An android's eye turns sideways on an upright pin and sees through its pupil. Design the ball.

Datum: eye centre; x right, y up, z out of the pupil.

- Lid shells sweep round it at 13 mm inner radius.
- Carrier: a tab 6 mm high (y = ±3), 4.8 mm in diameter round the pin, with a post 3.2 mm wide running back. The eye turns ±45° about it.
- Pin: 2 × 20 mm on the y axis, fixed in the eye.
- A link bar turns the eye, lying just above y = 6.5, 12.5 mm behind the pin. It takes an M2 screw in a thread bush 3.2 mm wide, 3 mm long. Force: 16 N.
- Camera: 6 mm diameter, 6 mm long, then a 4.4 mm lens. Its lead has a 4 × 1.4 mm plug that must pass through.
- Iris ring: 12 mm across, seated at z = 10, completing the ball.
- White, smooth; 60 a year.

Lids at 13 mm radius leave 0.5 mm of air round a 12.5 mm ball. It is cut flat 5 mm behind the centre, where nobody sees it.

A slot 6.3 mm high takes the carrier's tab. It opens backward as a wedge of about 47° to each side, so the post clears at ±45°. The two halves stay joined in front. The pin's bore runs right through at 2.03 mm, so a bonded pin can be driven out again.

An arm above the slot reaches back 12.5 mm and holds the thread bush, with 1.3 mm of wall round it. The 16 N there turns the eye with 0.2 N·m.

From the front come two steps: 12.1 mm for the iris ring and 6.1 mm for the camera, seated at z = 4. A 4.4 mm way leads from the pocket down below the carrier and out at the back, wide enough for the plug.

Such crossing passages suit resin printing, in white and front up. The pin's bore is reamed from both poles in one jig, and the bush's hole drilled.

CAD program (CadQuery, mm):

```python
"""Eyeball."""

import math
import cadquery as cq

EYE_R = 12.5
YAW_HORN = 12.5
BUSH_M2 = 3.25
PIN_SEAT = 2.03
EYE_BACK = -5
IRIS_D = 12
IRIS_SEAT = 10
CAMERA_D = 6
CAMERA_SEAT = 4
CRADLE_HALF = 3


def lever(plane, origin, eye0, eye1):
    """The outline round two circles (u, v, radius)."""
    (u0, v0, r0), (u1, v1, r1) = eye0, eye1
    along, lean = math.atan2(v1 - v0, u1 - u0), math.acos((r0 - r1) / math.hypot(u1 - u0, v1 - v0))
    a = [(u0 + r0 * math.cos(along + t), v0 + r0 * math.sin(along + t)) for t in (lean, math.pi, -lean)]
    b = [(u1 + r1 * math.cos(along + t), v1 + r1 * math.sin(along + t)) for t in (-lean, 0, lean)]
    return (
        cq.Workplane(plane, origin=origin)
        .moveTo(*a[0])
        .threePointArc(a[1], a[2])
        .lineTo(*b[0])
        .threePointArc(b[1], b[2])
        .close()
    )


def hole(point, d, start, end):
    """A round cutter along z."""
    return cq.Workplane("XY", origin=(0, 0, start)).center(*point).circle(d / 2).extrude(end - start)


CAMERA_WAY = (3.8, -5.4)
PLUG_WAY = 4.4
ROOT_SLOT, ROOT_END = 2.8, (2.2, -3.8)

body = cq.Workplane("XY").sphere(EYE_R)
body = body.intersect(
    cq.Workplane("XY", origin=(0, 0, EYE_BACK)).rect(30, 30).extrude(IRIS_SEAT + 3 - EYE_BACK)
)
body = body.union(
    lever("XZ", (0, CRADLE_HALF + 0.5, 0), (0, -3, 3.2), (0, -YAW_HORN, 2.9)).extrude(-3)
)

# room for the cradle's post
swing = (
    cq.Workplane("XZ")
    .polyline([(0, 2.7), (15, -11.5), (15, -15), (-15, -15), (-15, -11.5)])
    .close()
    .extrude(CRADLE_HALF + 0.15, both=True)
    .union(cq.Workplane("XZ").circle(5.6 / 2).extrude(CRADLE_HALF + 0.15, both=True))
)
body = body.cut(swing)

# through, so that the pin can be driven out
body = body.cut(cq.Workplane("XZ").circle(PIN_SEAT / 2).extrude(15, both=True))
body = body.cut(cq.Workplane("XZ").center(0, -YAW_HORN).circle(BUSH_M2 / 2).extrude(-8))

body = body.cut(hole((0, 0), IRIS_D + 0.1, IRIS_SEAT, 15))
body = body.cut(hole((0, 0), CAMERA_D + 0.1, CAMERA_SEAT, 15))
body = body.cut(
    lever("XY", (0, 0, CAMERA_SEAT), (0, 0, PLUG_WAY / 2), (*CAMERA_WAY, PLUG_WAY / 2)).extrude(3.4)
)
# the lead's root goes down here, under the bezel
body = body.cut(
    lever("XY", (0, 0, CAMERA_SEAT), (0, 0, ROOT_SLOT / 2), (*ROOT_END, ROOT_SLOT / 2))
    .extrude(IRIS_SEAT - CAMERA_SEAT)
)
body = body.cut(hole(CAMERA_WAY, PLUG_WAY, EYE_BACK, CAMERA_SEAT + 1), clean=False)
body = body.cut(
    cq.Workplane("XY")
    .box(2.8, -CRADLE_HALF - CAMERA_WAY[1], 1.6 - EYE_BACK, centered=(True, False, False))
    .translate((*CAMERA_WAY, EYE_BACK)),
    clean=False,
)

result = body
```
